A track drive's drum turns on two tapered roller bearings on a fixed spindle. A nut sets their play and holds it. Distances run outward from the back of the outer bearing.

- Spindle thread: M105 x 2.
- A tab washer, 1.75 mm thick, lies between bearing and nut. Its tongue lies in a keyway in the spindle, which keeps it from turning with the nut. Its ring is 126 mm across. It has 19 tabs, 12 mm wide, and any one can be bent up with its inner face at 65 mm radius to lock the nut.
- A gear carrier stands still at 13 mm. The drum turns round the nut with a bore of 178 mm.
- The play must be set finely, with a spanner.
- Side thrust from the track: 8.4 kN.
- Runs in gear oil.
- 300 a year.

Between washer and carrier there are 11.25 mm. The nut takes 9.25 and leaves 2 mm free. That gives more than four turns of thread, ample for 8.4 kN on a 105 mm circle.

The outside is 140 mm, so the slots have 6 mm of depth for spanner and tab. Their floor is at 64 mm radius, 1 mm inside the bent tab, and they are 14 mm wide for a 12 mm tab. Four slots against 19 tabs give 76 locking positions per turn. With a 2 mm pitch that is a step of 0.026 mm in the bearings' setting.

The nut is turned from C45, with the thread and faces true to each other, and the slots are milled right through. In oil it needs no coating.

CAD program (CadQuery, mm):

```python
"""Bearing nut. Z points outward, and the back of the outer bearing is at z = 15."""

import cadquery as cq

MAIN_U = (-21, 15)
SPINDLE_THREAD = (105, 2)
TAB_RING = 126
TAB_T = 1.75
TAB_W = 12
NUT_D, NUT_U, NUT_SLOTS, NOTCH, NOTCH_R = 140, (MAIN_U[1] + TAB_T, 26), 4, TAB_W + 2, 3  # the nut's slots and the spindle's keyway are alike
EDGE = 0.5

SLOT_FLOOR = TAB_RING / 2 + 1


def notches(floor, count):
    """Slots for the tab washer's tabs, open outward."""
    length = 20
    return (
        cq.Sketch()
        .parray(floor + length / 2, 0, 360, count)
        .rect(length, NOTCH)
        .reset()
        .vertices()
        .fillet(NOTCH_R)
        .reset()
    )


nut = (
    cq.Workplane("XY", origin=(0, 0, NUT_U[0]))
    .circle(NUT_D / 2)
    .circle(SPINDLE_THREAD[0] / 2)
    .extrude(NUT_U[1] - NUT_U[0])
    .edges("%CIRCLE")
    .chamfer(EDGE)
)
slots = cq.Workplane("XY").placeSketch(notches(SLOT_FLOOR, NUT_SLOTS)).extrude(NUT_U[1])

result = nut.cut(slots)
```
